This is the running surface of a free wheel on a light underwater robot. The wheel's centre is 62 mm above the floor. Measured from the wheel's inner face, its rim has a lip of 56 mm radius up to 1.5 mm. From there the seat tapers from 54.7 to 54.3 mm radius at 34 mm, where a bead stands 0.55 mm proud for 0.6 mm. It then slopes back to 54.3 mm radius at 37 mm, where the rim ends.

The robot steers by being pushed sideways, so the wheel has to skid on wet tile or liner: aim for grip near 0.15 of the load, not more. It still has to roll over grit. Out of the water it may carry 71 N. It should go on by hand or in a simple press, without glue, and never work off. Chlorine, salt, sun, 5 to 45 °C. 200,000 a year.

Low grip is wanted here, which rules out rubber. HDPE is slippery when wet, tough and indifferent to pool water. It is injection moulded, in a black grade with about 2% of carbon black, because sun makes plain HDPE brittle.

The tyre is 124 mm across at the crown and 121 mm near its edges. The bore follows the rim's taper with 0.05 mm of radial play. To go on, its smallest bore of 54.36 mm radius stretches over the bead's 54.86 mm, a strain of 0.9%. A step in the bore then drops behind the bead. It begins at 33.7 mm, 0.3 mm before the bead, so the tyre clicks in even when both moulded lengths scatter.

Sixty grooves from each edge, alternately long and short, are 3.2 mm wide and 0.9 mm deep and give grit somewhere to go. The wall is over 7 mm thick, too much for even cooling, so thirty pockets, about 3 mm deep, are cored into the bore from the inner side.

CAD program (CadQuery, mm):

```python
"""Tyre."""

import math
import cadquery as cq

DRAFT = 1
SLIGHT = 0.6  # draft in bores, on ribs and on seats
WHEEL_W = 37
RIM_R = 54.5
RIM_LIP = 1.5
TYRE_R, TYRE_EDGE_R = 62, 60.5
RIM_BEAD, RIM_BEAD_Z, TYRE_PLAY = 0.55, WHEEL_W - 3, 0.05  # the hard tyre snaps over a bead on the rim
TYRE_ROOM = 0.3  # past the bead, so that every tyre clicks in although both lengths scatter
TYRE_STEP = RIM_BEAD_Z - TYRE_ROOM
TREAD_GROOVES, TREAD_W, TREAD_DEPTH, TREAD_LONG, TREAD_SHORT = 60, 3.2, 0.9, 13, 9


def lean(height, draft=DRAFT):
    return abs(height) * math.tan(math.radians(draft))


def block(x, y, z0, z1, r, draft=DRAFT):
    """A drafted block that reaches x and y to each side at z0, narrower toward z1."""
    less = lean(z1 - z0, draft)
    start = cq.Sketch().rect(2 * x, 2 * y).vertices().fillet(r)
    end = cq.Sketch().rect(2 * (x - less), 2 * (y - less)).vertices().fillet(max(r - less, 0.2))
    return (
        cq.Workplane("XY")
        .placeSketch(start.moved(cq.Location((0, 0, z0))), end.moved(cq.Location((0, 0, z1))))
        .loft(ruled=True)
    )


def make_groove(length):
    root, mouth = TREAD_W / 2 - lean(length) / 2, TREAD_W / 2 + lean(length)
    profile = (
        cq.Sketch()
        .polygon([(-root, -length), (root, -length), (mouth, length / 2), (-mouth, length / 2), (-root, -length)])
        .vertices("<Y")
        .fillet(root - 0.1)
    )
    return cq.Workplane("YZ").placeSketch(profile).extrude(3)


def ring(tool, radius, start=0):
    """Every second place around the tyre."""
    return (
        cq.Workplane("XY")
        .polarArray(radius, start, 360, TREAD_GROOVES // 2)
        .eachpoint(lambda loc: tool.val().moved(loc))
    )


def make_tyre():
    less, middle, bore = lean(WHEEL_W, SLIGHT) / 2, (RIM_LIP + WHEEL_W) / 2, RIM_R + TYRE_PLAY
    half = (WHEEL_W - RIM_LIP) / 2
    slope = math.degrees(math.atan2(TYRE_R - TYRE_EDGE_R, half - 4.4))
    section = [
        (bore + less, RIM_LIP),
        (TYRE_EDGE_R - 1.4, RIM_LIP),
        (TYRE_EDGE_R, RIM_LIP + 1.4),
        (TYRE_R - 0.05, middle - 3),
        (TYRE_R, middle),
        (TYRE_R - 0.05, middle + 3),
        (TYRE_EDGE_R, WHEEL_W - 1.4),
        (TYRE_EDGE_R - 1.4, WHEEL_W),
        (bore - less + RIM_BEAD + 0.05, WHEEL_W),
        (bore - less + RIM_BEAD, TYRE_STEP),
        (bore - less, TYRE_STEP),
    ]
    tyre = (
        cq.Workplane("XZ")
        .polyline(section)
        .close()
        .revolve(360, (0, 0, 0), (0, 1, 0))
        .rotate((0, 0, 0), (0, 0, 1), 180 / TREAD_GROOVES)
    )
    for k, lengths in enumerate(((TREAD_LONG, TREAD_SHORT), (TREAD_SHORT, TREAD_LONG))):  # long and short grooves in turn, from both edges
        for turn, length in zip((0, 180), lengths):
            groove = (
                make_groove(length)
                .rotate((0, 0, 0), (0, 1, 0), -slope)
                .translate((TYRE_EDGE_R - TREAD_DEPTH, 0, half - 1.4))
                .rotate((0, 0, 0), (1, 0, 0), turn)
                .translate((0, 0, middle))
            )
            tyre = tyre.cut(ring(groove, 0, k * 360 / TREAD_GROOVES))
    # pockets in the bore keep the walls even
    return tyre.cut(ring(block(3.3, 4.3, 0, TYRE_STEP - 1.25, r=1.5), bore))


result = make_tyre()
```
